- Covers the top and both flanks of a warehouse robot; comes off for service. 2,000 a year.
- Datum: floor under the robot's centre; x across, y along, z up.
- A round table of 776 mm diameter turns in its middle, top at z 272, and rises 60.
- End panels continue its surface. Their edges follow a 503 mm radius and x = ±395 from above. On the flanks they slant outward at 21°, from y = ±220 at z 74.
- The common outer form leans in 2.6° from x = 415.5 at z 30, and its roof climbs to z 271 at the table.
- Under each end's edge is a ledge 370 long, reaching 10 inward, 3.6 below the outer surface.
- The base has a flat seat on each flank from z 39, 3.56 below the outer surface, with M5 threads at y = ±178, z 56.
- A hand may lean on either end with 200 N. Must match the silver base.

This is one large, thin, curved skin that must line up with its neighbours all round. I injection mould it in ABS, which takes paint well. The plastic enters through runners across the table's opening, and a router then cuts them out.

- The wall is 3.5 mm throughout, so it clears the floor of the 3.56 mm deep seats by 0.06.
- The opening has a radius of 391, which leaves 3 mm round the table.
- The edge stops at radius 502 and x = ±394, for a 1 mm seam to the panels. The ledges below carry a leaning hand.
- Each flank comes down as a tapering tongue to z 40, with 30 mm corner radii. Its 2.6° lean lets it leave the mould.
- Four 6.6 mm holes are drilled after moulding, since they point sideways. They give each M5 screw 0.8 mm of float all round, which takes up the scatter in moulding shrinkage. For the shrinkage itself, the mould is cut about 0.5% larger.

The model, in CadQuery:

```python
"""Hood."""

import math
import cadquery as cq

LENGTH, WIDTH, HEIGHT = 1095, 830, 275
SKIRT_Z1 = 72
WALL = 3.5
COVER_Z0, COVER_R, COVER_X, COVER_DRAFT, CORNER_R = 30, 533, 415.5, 2.6, 36
CREASE_Z = (218, 200, 240)  # foot of the bevel: middle of an end, corner, middle of a flank
SHOULDER_Z = (244, 222, 257)  # top of the bevel, likewise
SHOULDER_R, SHOULDER_X = 508, 400
CROWN_R, CROWN_Z, OPENING_R = 388, 271, 391
SEAM = 1
ROOF_LIP = 6
BLEND = 4
PANEL_Z0 = SKIRT_Z1 + 2 * SEAM  # lower edge of the end panels, 2 above the base's rim
TONGUE_Y, TONGUE_SLANT, TONGUE_Z0, TONGUE_R = 219, 21, 40, 30  # the hood's flank: half its length at z 74, slant of its edges, lower end, corner radius
HOOD_SCREW_Y, HOOD_SCREW_Z = 178, 56
SIDES, ENDS = (1, -1), (0, 180)


def sin(a):
    return math.sin(math.radians(a))


def cos(a):
    return math.cos(math.radians(a))


def tan(a):
    return math.tan(math.radians(a))


def girdle(radius, half_width, heights):
    """Points and tangents of a closed line round the body: an arc at each end, two flanks and four corners. radius and half_width depend on the height."""
    z_end, z_corner, z_flank = heights
    reach = math.degrees(math.asin((half_width(z_corner) - CORNER_R) / (radius(z_corner) - CORNER_R)))
    flank_y = (radius(z_corner) - CORNER_R) * cos(reach)
    steps = [k / 6 for k in range(-6, 7)]
    arch = lambda top, t, power: z_corner + (top - z_corner) * (1 - t * t) ** power
    end = cq.Edge.makeSpline([cq.Vector(radius(z) * sin(reach * t), -radius(z) * cos(reach * t), z) for t in steps for z in [arch(z_end, t, 1)]])
    flank = cq.Edge.makeSpline([cq.Vector(half_width(z), flank_y * t, z) for t in steps for z in [arch(z_flank, t, 1.5)]])
    long = [end, flank] + [edge.rotate(cq.Vector(0, 0, 0), cq.Vector(0, 0, 1), 180) for edge in (end, flank)]
    corners = [
        cq.Edge.makeSpline([a.positionAt(1.0), b.positionAt(0.0)], [a.tangentAt(1.0), b.tangentAt(0.0)])
        for a, b in zip(long, long[1:] + long[:1])
    ]
    return [(edge.positionAt(k / 12), edge.tangentAt(k / 12)) for pair in zip(long, corners) for edge in pair for k in range(12)]


def skin(inset=0.0):
    """The body's outer form, or the form that lies inset under it: drafted wall, bevel and roof."""
    lean = lambda size: lambda z: size - (z - COVER_Z0) * tan(COVER_DRAFT)
    foot = girdle(lean(COVER_R), lean(COVER_X), [COVER_Z0 - inset] * 3)
    crease = girdle(lean(COVER_R), lean(COVER_X), CREASE_Z)
    shoulder = girdle(lambda z: SHOULDER_R, lambda z: SHOULDER_X, SHOULDER_Z)
    crown = [
        (cq.Vector(p.x, p.y, 0).normalized() * CROWN_R + cq.Vector(0, 0, CROWN_Z), cq.Vector(-p.y, p.x, 0).normalized())
        for p, _ in shoulder
    ]
    blend = [
        [
            (p + ((a - p).normalized() * (1 - t) ** 2 + (b - p).normalized() * t ** 2) * BLEND, way)
            for (a, _), (p, way), (b, _) in zip(crease, shoulder, crown)
        ]
        for t in (0, 0.5, 1)
    ]
    rows, lines = [foot, crease, *blend, crown], []
    for below, line, above in zip([None, *rows], rows, [*rows[1:], None]):
        points = []
        for k, (p, way) in enumerate(line):
            normals = [way.cross((other[k][0] - p) * sign).normalized() for other, sign in ((below, -1), (above, 1)) if other]
            out = (normals[0] + normals[-1]) if below and above else cq.Vector(way.y, -way.x, 0)
            points.append(p - out * (inset / out.dot(normals[0])))
        lines.append([
            cq.Edge.makeSpline((points + points[:1])[k:k + 13], parameters=list(range(13)))
            for k in range(0, len(points), 12)
        ])
    faces = [cq.Face.makeRuledSurface(a, b) for low, high in zip(lines, lines[1:]) for a, b in zip(low, high)]
    caps = [cq.Face.makeFromWires(cq.Wire.assembleEdges(line)) for line in (lines[0], lines[-1])]
    solid = cq.Solid.makeSolid(cq.Shell.makeShell(faces + caps)).fix()
    return cq.Workplane(obj=solid)


def roof_share():
    """The roof inside the seam between hood and end panels."""
    height = HEIGHT - CREASE_Z[1]
    plan = cq.Workplane("XY").workplane(offset=CREASE_Z[1])
    flanks = plan.rect(2 * (SHOULDER_X - ROOF_LIP), LENGTH).extrude(height)
    return (
        plan.circle(SHOULDER_R - ROOF_LIP)
        .extrude(height)
        .intersect(flanks)
        .edges("|Z")
        .fillet(CORNER_R - ROOF_LIP)
    )


def tongue_share():
    """The hood's flank, from the side."""
    half = lambda z: TONGUE_Y + (z - PANEL_Z0) * tan(TONGUE_SLANT)
    low, high = TONGUE_Z0, HEIGHT + 10
    return (
        cq.Workplane("YZ")
        .polyline([(-half(low), low), (half(low), low), (half(high), high), (-half(high), high)])
        .close()
        .extrude(WIDTH, both=True)
        .edges("|X")
        .edges("<Z")
        .fillet(TONGUE_R)
    )


def cover_shell():
    opening = cq.Workplane("XY").circle(OPENING_R).extrude(HEIGHT)
    return skin().cut(skin(WALL)).cut(opening)


hood = cover_shell().intersect(roof_share().union(tongue_share()))

# screw holes, square to the drafted flanks
flank = cq.Plane(
    origin=(COVER_X - (HOOD_SCREW_Z - COVER_Z0) * tan(COVER_DRAFT), 0, HOOD_SCREW_Z),
    xDir=(0, 1, 0),
    normal=(cos(COVER_DRAFT), 0, sin(COVER_DRAFT)),
)
drills = (
    cq.Workplane(flank)
    .workplane(offset=1)
    .pushPoints([(side * HOOD_SCREW_Y, 0) for side in SIDES])
    .circle(6.6 / 2)
    .extrude(-(WALL + 3 + 1))
)
for end in ENDS:
    hood = hood.cut(drills.rotate((0, 0, 0), (0, 0, 1), end))

result = hood
```
